Side plate for a rotary tiller's hood, two per machine, 600 a year. Coordinates are y forward of the lift pivot and z above ground, with the blades just touching it.

The rotor's axis is at (-529, 236), and its blades swing at 235.5 mm radius, out to 313 mm from the centre line. The plate bolts against a lug whose face is 320 mm out, by M10 at (-305, 445), (-305, 375) and (-250, 335). An 80 mm beam at (-225, 419) is already in place and runs on outward; the hood slides on from behind.

The 3 mm top sheet's underside is at z = 497 from y = -550 to -323, where it folds down to z = 475. Behind, it continues as a curve of 580 mm inside radius about (-550, -83). The flap's hinge and stop take M10 at (-785, 404) and (-785, 318). At the promised 150 mm working depth everything turns 18° down about (0, 505), and the plate must not dig in. Stones hit it.

Blades pass 7 mm from this plate, so it must stay flat when stones strike. I use 5 mm S235, laser-cut and unbent. Every hole goes straight through, so one piece serves both sides.

The top edge follows the sheet's underside and then its 580 mm curve, ready for welding. A notch at the front corner clears the sheet's fold.

Because the beam is already there, the plate is cut away to the front and top instead of having a hole. That leaves 8 mm behind and below the beam.

From (-560, 163) backward, the lower edge is as deep as the ground allows. Turned 18° down, its corners at (-560, 163) and (-809, 250) end about 7 and 12 mm above the surface. Lower corners would shield more, but they would plough. The front corner at (-240, 170) is too high: it ends 112 mm above the surface, and stones can fly out sideways past the blades bared there. It must go down to (-240, 65) before the plate is cut, which still leaves about 12 mm to the ground. All five bolt holes are 11 mm, which gives the M10 bolts room for welding errors.

CAD program (FreeCAD, mm):

```python
"""Shield side. Drawn flat: x here is the brief's y, y is its z, and the thickness runs along z."""

from math import cos, radians, sin

import FreeCAD as App
import Part
from FreeCAD import Vector


def polar(radius, angle, centre=(0, 0)):
    return centre[0] + radius * cos(radians(angle)), centre[1] + radius * sin(radians(angle))


PIVOT = (0, 505)
ARM_LENGTH, ARM_ANGLE = 240.5, 201
LOWER = polar(ARM_LENGTH, ARM_ANGLE, PIVOT)
SHIELD_SIDE = 5
SHIELD_Z = 497
SHIELD_Y = (-320, -550)
PANEL_R = 580
PANEL_ANGLE = 28
SHIELD_BOLTS = [(-305, 445), (-305, 375), (-250, 335)]
FLAP_HINGE = (-785, 404)
FLAP_STOP_R = 86


def window(x0, x1, y0, y1, radius):
    """A cutter with rounded corners, right through the sheet."""
    box = Part.makeBox(x1 - x0, y1 - y0, SHIELD_SIDE + 2, Vector(x0, y0, -1))
    return box.makeFillet(radius, [e for e in box.Edges if e.BoundBox.ZLength > 1])


def holes(diameter, centres):
    """Cutters for holes right through the sheet."""
    return [Part.makeCylinder(diameter / 2, SHIELD_SIDE + 2, Vector(x, y, -1)) for x, y in centres]


PANEL_CENTRE = (SHIELD_Y[1], SHIELD_Z - PANEL_R)
FLAP_BOLTS = [FLAP_HINGE, polar(FLAP_STOP_R, -90, FLAP_HINGE)]

tail = polar(PANEL_R, 90 + PANEL_ANGLE - 1.5, PANEL_CENTRE)
points = [Vector(x, y, 0) for x, y in [
    tail, (tail[0], 250), (-560, 163), (-240, 170), (-195, 295), (-205, 400), (SHIELD_Y[0] + 25, SHIELD_Z - 25),
    (SHIELD_Y[0] - 8, SHIELD_Z - 25), (SHIELD_Y[0] - 8, SHIELD_Z), (SHIELD_Y[1], SHIELD_Z)]]
middle = Vector(*polar(PANEL_R, 90 + (PANEL_ANGLE - 1.5) / 2, PANEL_CENTRE), 0)
arc = Part.Arc(points[-1], middle, points[0]).toShape()
profile = Part.Wire(Part.makePolygon(points).Edges + [arc])

side = Part.Face(profile).extrude(Vector(0, 0, SHIELD_SIDE))
side = side.cut(window(LOWER[0] - 48, 0, LOWER[1] - 48, LOWER[1] + 60, 47))
side = side.cut(holes(11, SHIELD_BOLTS + FLAP_BOLTS))

result = side
Part.show(result)
```
